- Keeps coolant out of the joint between a motor's frame and the pedestal of its power connector (IP65).
- Datum: the connector's axis; x runs along the motor, y across.
- Frame: a flat, 45 mm wide in y, with a lead opening from x = -0.5 to 17 and y = ±13.
- Pedestal foot: y = ±21.5, back edge at x = 21.5, front corners at x = -28.6, front edge bulging to x = -31. A hollow in its underside lies between x = -26.3 and -20.5.
- Two cast pads hold the faces 0.8 mm apart. They are 7.8 across, at x = -5.5, y = ±12.5, round the fixing screws.
- An earth terminal on the frame at x = -10 must stay bare metal to metal.
- Oil mist, up to about 100 °C. 12,000 a year.

The pads fix the gap at 0.8 mm, so 1 mm sheet is squeezed by 20%: enough to seal two flat faces, whatever the screws' torque. Nitrile stands the oil and the heat, though 100 °C is about its limit. A steel-rule die cuts it from sheet in one stroke.

One square opening of 34.6 mm, with 3 mm corners, clears the lead opening, both pads and the earth terminal together. The screws then lie inside the seal and need no holes of their own.

The outside follows the pedestal's foot, 0.2 mm inside its edge. That leaves a band 4 mm wide along both sides and the back. Rubber keeps its volume, so at 0.8 mm thick this band spreads to 4 × 1 / 0.8 = 5 mm, about 0.5 mm each way. A thin bead then shows, some 0.3 mm outside the foot, and at the back the inner edge reaches about 0.2 mm over the lead opening. Neither does any harm. In front the sheet runs on under the hollow. The foot squeezes it on both sides of the hollow: over 3.2 mm next to the opening, and again along the front edge.

CAD program (build123d, mm):

```python
"""Pedestal gasket."""

from build123d import *

SIDE = 130
GASKET_T = 1
GASKET_GAP = 0.8
PEDESTAL_TOP = 88
PEDESTAL_BASE = SIDE / 2 + GASKET_GAP
PEDESTAL_H = PEDESTAL_TOP - PEDESTAL_BASE
PEDESTAL_ROWS = [(0, 31, 28.6, 21.5), (11, 29.9, 27.6, 21.25), (PEDESTAL_H, 27, 24.9, 21)]  # height, nose, front corner, half width
WELL = 34


def level(z, down=False):
    """A sketch plane across the axis; one that looks down keeps y and mirrors x."""
    return Plane((0, 0, z), x_dir=(-1, 0, 0), z_dir=(0, 0, -1)) if down else Plane.XY.offset(z)


def pedestal_outline(z, nose, corner, half):
    with BuildSketch(level(z)) as sketch:
        with BuildLine():
            Polyline((-corner, -half), (half, -half), (half, half), (-corner, half))
            ThreePointArc((-corner, half), (-nose, 0), (-corner, -half))
        make_face()
        fillet(sketch.vertices(), 2)
    return sketch.sketch


_, nose, corner, half = PEDESTAL_ROWS[0]
with BuildPart() as gasket:
    with BuildSketch():
        add(pedestal_outline(0, nose - 0.2, corner - 0.2, half - 0.2))
        RectangleRounded(WELL + 0.6, WELL + 0.6, 3, mode=Mode.SUBTRACT)
    extrude(amount=GASKET_T)

result = gasket.part
```
